A gripper's head is turned by a small motor pinion through this gear wheel on the head's spindle. Heights count from the wheel's lower face, which rests on a 17.6 mm locknut.

- Pinion: 15 teeth, module 0.5, 20°, profile shift +0.5, axis 15 mm away, covering heights -0.5 to 3.5. The spindle must turn three times slower.
- Spindle seat: 12.98 mm. A 2 mm pin stands out of it to radius 8.1, its axis at 2.6.
- The nut presses the wheel against a bearing's inner ring (15 mm bore, 17.9 mm outside) at height 4. The outer ring and the cap's face at the same height stand still.
- Fixed pillars stand 12.2 mm from the axis.
- Torque: 0.51 N m continuous, 0.95 N m peak, both ways, at up to 180 rpm. Greased.
- 1,000 a year.

Three times 15 gives 45 teeth, and (15 + 45) × 0.25 mm is exactly the 15 mm of centre distance. The pinion is shifted by +0.5, so this wheel takes -0.5 to keep that distance. Its tips then reach 23 mm diameter and clear the pillars by 0.7 mm.

At the peak the teeth carry 0.95 N m / 11.25 mm = 84 N. The blank is turned in 16MnCr5 and hobbed, and the teeth are case-hardened against wear. The face is 3.5 mm wide.

A 17 mm boss stands 0.5 mm above the teeth. It alone meets the bearing, inside the inner ring's 17.9 mm, while the rim stays clear of everything that stands still.

The 13 mm bore is ground to slide on the seat. A keyway 2.04 mm wide, broached right through, lets the wheel pass over the pin. It reaches to radius 8.6 and leaves 1.7 mm of metal below the tooth roots.

CAD program (CadQuery, mm):

```python
"""Spindle wheel."""

from math import acos, cos, degrees, pi, radians, sin, tan
import cadquery as cq


def polar(radius, angle):
    return radius * cos(radians(angle)), radius * sin(radians(angle))


EDGE = 0.3
GAP = 0.5  # between what turns and what stands
MODULE, PRESSURE, BACKLASH = 0.5, 20, 0.04
WHEEL_TEETH = 40
MOTOR_TEETH = 20
TURN_TEETH = 15  # this wheel's pinion; the two counts above are another gear pair's, on the same 15 mm centres
SPINDLE_TEETH = WHEEL_TEETH + MOTOR_TEETH - TURN_TEETH
WHEEL_SHIFT = -0.5
WHEEL_FACE = 3.5
INNER_SHOULDER = 17
WHEEL_SEAT = 13
KEYWAY_W = 2.04
KEYWAY_TO = 8.6


def tip_radius(teeth, shift=0):
    return MODULE * (teeth / 2 + 1 + shift)


def tooth_gaps(teeth, height, shift=0):
    """The gaps of an involute gear that has a tooth on +x."""
    pitch, alpha = MODULE * teeth / 2, radians(PRESSURE)
    base, root, rim = pitch * cos(alpha), pitch - (1.25 - shift) * MODULE, tip_radius(teeth, shift) + 0.05
    thick = MODULE * (pi / 2 + 2 * shift * tan(alpha)) - BACKLASH

    def half_gap(r):
        roll = acos(min(base / r, 1))
        return 180 / teeth - degrees(thick / 2 / pitch + tan(alpha) - alpha - tan(roll) + roll)

    # the root lies inside the base circle, so each flank starts with a radial line
    radii = (base, (2 * base + rim) / 3, (base + 2 * rim) / 3, rim)
    lower = [polar(r, -half_gap(r)) for r in radii]
    upper = [polar(r, half_gap(r)) for r in radii]
    gap = (
        cq.Workplane("XY")
        .moveTo(*polar(root, -half_gap(root)))
        .lineTo(*lower[0])
        .spline(lower[1:], includeCurrent=True)
        .threePointArc((rim, 0), upper[-1])
        .spline(upper[-2::-1], includeCurrent=True)
        .lineTo(*polar(root, half_gap(root)))
        .threePointArc((root, 0), polar(root, -half_gap(root)))
        .close()
        .extrude(height)
        .val()
    )
    return (
        cq.Workplane("XY")
        .polarArray(0, 180 / teeth, 360, teeth)
        .eachpoint(lambda loc: gap.moved(loc))
    )


wheel = (
    cq.Workplane("XY")
    .circle(tip_radius(SPINDLE_TEETH, WHEEL_SHIFT))
    .extrude(WHEEL_FACE)
    .cut(tooth_gaps(SPINDLE_TEETH, WHEEL_FACE, WHEEL_SHIFT))
    .union(cq.Workplane("XY").circle(INNER_SHOULDER / 2).extrude(WHEEL_FACE + GAP))
    .cut(cq.Workplane("XY").circle(WHEEL_SEAT / 2).extrude(WHEEL_FACE + GAP))
)
wheel = wheel.faces(">Z").edges(cq.selectors.RadiusNthSelector(0)).chamfer(EDGE)
wheel = wheel.cut(
    cq.Workplane("XY").box(KEYWAY_TO, KEYWAY_W, WHEEL_FACE + GAP, centered=(False, True, False))
)

result = wheel
```
